Each outlet of a power strip needs a contact for the plug's round earth pin, 4.75 mm across, which must meet it before the blades meet theirs. A grip of about 8 N or more on each side is enough.

Take the pin's centre as datum, with x along the row of outlets. The chamber leaves x -3.4 to +5.7 mm, and at least 10 mm each way in y. It ends 2 mm in front of the panel's front. The blades' contacts have their throats 2.5 mm behind the panel's front. At the back a cap stops this contact at 17.5 mm depth, and ribs stop it coming forwards at 12.4 mm. A common copper earth wire, 3.1 mm in diameter, runs along x at y = -5, 25.5 mm deep, and each contact is fixed to it for good. 96,000 are used a year.

The pin is gripped between two leaves, formed with their band from one 0.8 mm strip of phosphor bronze and tinned.

The band is a U, 5 mm high, lying between cap and ribs. Its open side faces the chamber's near wall, since the room in x is uneven. The leaves are 4.4 mm wide and close to about 3.75 mm, so the pin parts each by 0.5 mm. I estimate 10 N a leaf, to be tested. Their throat is 2 mm behind the panel's front, 0.5 mm nearer than the blades' throats, which adds to the lead of the longer pin.

The wire lies to one side of the pin, so the wing on that side runs on backwards and curls outwards round it through 270°. The bore is 3.2 mm, which lets the wire pass through the whole row before the curls are crimped.

The model, in CadQuery:

```python
"""Earth contact.

The origin is on the pin's axis, level with the panel's front, and z points out of the panel.
It is drawn a quarter turn from the brief: x here is the brief's y, and y here is the brief's -x.
"""

import math
import cadquery as cq

BODY_H = 17.5
STRIP = 0.8
STRIP_R = 1.6
BAND = 5
KINK = 1
STRIP_BEND = STRIP_R + STRIP / 2
# half, web, ear, span, leaf: wings at x = +-half, web at y = -web, wings' end, the leaves' edges, their throat and tip
EARTH_CLIP = (3, 5.15, 3.3, (-2.2, 2.2), ((2.25, -2), (3.4, 1.4)))  # 10 N a leaf on the pin of 4.75, which makes first
BUS_DEPTH = 25.5
CURL_R = STRIP_R
CURL_END = 1


def leaf_line(root, leaf):
    """Corners of the middle of a leaf, from the back of the band to the tip."""
    return [cq.Vector(out, z) for out, z in ((root, -BODY_H), (root, BAND + KINK - BODY_H), *leaf)]


def leaf_side(corners, offset):
    """Points of one side of a leaf, at this distance outward from its middle: its ends, and three on each bend."""
    along = [(b - a).normalized() for a, b in zip(corners, corners[1:])]
    normals = [cq.Vector(d.y, -d.x) for d in along]
    points = [corners[0] + normals[0] * offset]
    for corner, d, e, m, n in zip(corners[1:-1], along, along[1:], normals, normals[1:]):
        angle = d.getAngle(e) / 2
        reach = STRIP_BEND * math.tan(angle)
        crown = corner + (e - d).normalized() * (STRIP_BEND * (1 / math.cos(angle) - 1))
        points += [
            corner - d * reach + m * offset,
            crown + (m + n).normalized() * offset,
            corner + e * reach + n * offset,
        ]
    points.append(corners[-1] + normals[-1] * offset)
    return [(p.x, p.y) for p in points]


def contact(clip):
    half, web, ear, (near, far), leaf = clip
    t = STRIP / 2

    # band: a web with two wings
    band = (
        cq.Workplane("XY", origin=(0, 0, -BODY_H))
        .polyline([
            (-half - t, ear), (-half - t, -web - t), (half + t, -web - t), (half + t, ear),
            (half - t, ear), (half - t, -web + t), (-half + t, -web + t), (-half + t, ear),
        ])
        .close()
        .extrude(BAND)
    )
    for x in (-1, 1):
        for side in (1, -1):
            corner = (x * (half + side * t), -web - side * t, BAND / 2 - BODY_H)
            band = band.edges(cq.selectors.NearestToPointSelector(corner)).fillet(STRIP_BEND + side * t)

    # leaves: inward from the band to the throat, then outward to the tip
    middle = leaf_line(half, leaf)
    outer = leaf_side(middle, t)
    inner = leaf_side(middle, -t)
    spring = (
        cq.Workplane("XZ", origin=(0, far, 0))
        .moveTo(*outer[0])
        .lineTo(*outer[1])
        .threePointArc(outer[2], outer[3])
        .lineTo(*outer[4])
        .threePointArc(outer[5], outer[6])
        .lineTo(*outer[7])
        .lineTo(*inner[7])
        .lineTo(*inner[6])
        .threePointArc(inner[5], inner[4])
        .lineTo(*inner[3])
        .threePointArc(inner[2], inner[1])
        .lineTo(*inner[0])
        .close()
        .extrude(far - near)
    )

    return band.union(spring).union(spring.mirror("YZ"))


def bus_tail(clip):
    """Strip down from the band to the bus, ending in a curl of three quarters of a turn."""
    half, _, _, (near, far), _ = clip
    r_in, r_out = CURL_R, CURL_R + STRIP
    x, z = -half - CURL_R - STRIP / 2, -BUS_DEPTH  # middle of the curl
    k = math.sqrt(0.5)
    return (
        cq.Workplane("XZ", origin=(0, far, 0))
        .moveTo(x + r_out, -BODY_H)
        .lineTo(x + r_out, z)
        .threePointArc((x - r_out * k, z - r_out * k), (x, z + r_out))
        .lineTo(x + CURL_END, z + r_out)
        .lineTo(x + CURL_END, z + r_in)
        .lineTo(x, z + r_in)
        .threePointArc((x - r_in * k, z - r_in * k), (x + r_in, z))
        .lineTo(x + r_in, -BODY_H)
        .close()
        .extrude(far - near)
    )


result = contact(EARTH_CLIP).union(bus_tail(EARTH_CLIP))
```
